A steering bearing housing, a steel tube of 90 mm outside diameter, has to hang under a 20 mm floor plate and come off for service. You're designing what joins the two.

Take the tube's axis as datum. The floor plate has four countersunk holes for M10 × 30 screws, put in from above at ±46 mm fore and aft and ±42 mm across. The tube runs on through a 92 mm hole in the floor plate and reaches 77 mm below its underside.

The wheel pushes the housing up with as much as 8 kN. A kerb pushes it fore or aft with 2.4 kN at the floor, 277 mm below the joint. Expect road dirt and wet. Yearly need: 150.

The upward load presses this part against the floor plate, so the screws only have to resist the kerb's push and the tilting that it causes. The tilting moment is 2.4 kN × 0.277 m = 0.66 kNm. Over the 108 mm from one edge to the far pair of screws it is 6.1 kN, or about 3 kN a screw. The tube has 1 mm of air round it in the floor plate, so friction has to hold the push itself. At a coefficient of 0.15 that takes 16 kN of clamping, or 4 kN a screw. The two make 7 kN, and a well-tightened M10 gives over 15 kN.

A flat flange of 12 mm S355 is enough. It is laser-cut to 124 × 116 mm with 16 mm corners, which leaves 11 mm of steel outside each thread. The centre hole is 90.4 mm, so the tube slips in and is welded, from below only: a bead on top would keep the flange off the floor plate.

The four holes are tapped M10 in the flange itself, since nuts would be hard to reach from under the machine. A 30 mm screw leaves 10 mm of thread in the plate. They are drilled and tapped after welding, so that the weld's shrinkage cannot pull them off the pattern.

The model, in CadQuery:

```python
"""Housing flange."""

import cadquery as cq

PLATE = 12
SLOT_PLAY = 0.4  # round a tab or boss that is welded into a cut opening
HOUSING_D = 90
HOUSING_FLANGE, HOUSING_SCREWS = (124, 116), [(x, y) for x in (-46, 46) for y in (-42, 42)]

result = (
    cq.Workplane("XY")
    .rect(*HOUSING_FLANGE)
    .extrude(PLATE)
    .edges("|Z")
    .fillet(16)
    .faces(">Z")
    .workplane(origin=(0, 0, PLATE))
    .hole(HOUSING_D + SLOT_PLAY)
    .faces(">Z")
    .workplane(origin=(0, 0, PLATE))
    .pushPoints(HOUSING_SCREWS)
    .hole(10)
)
```
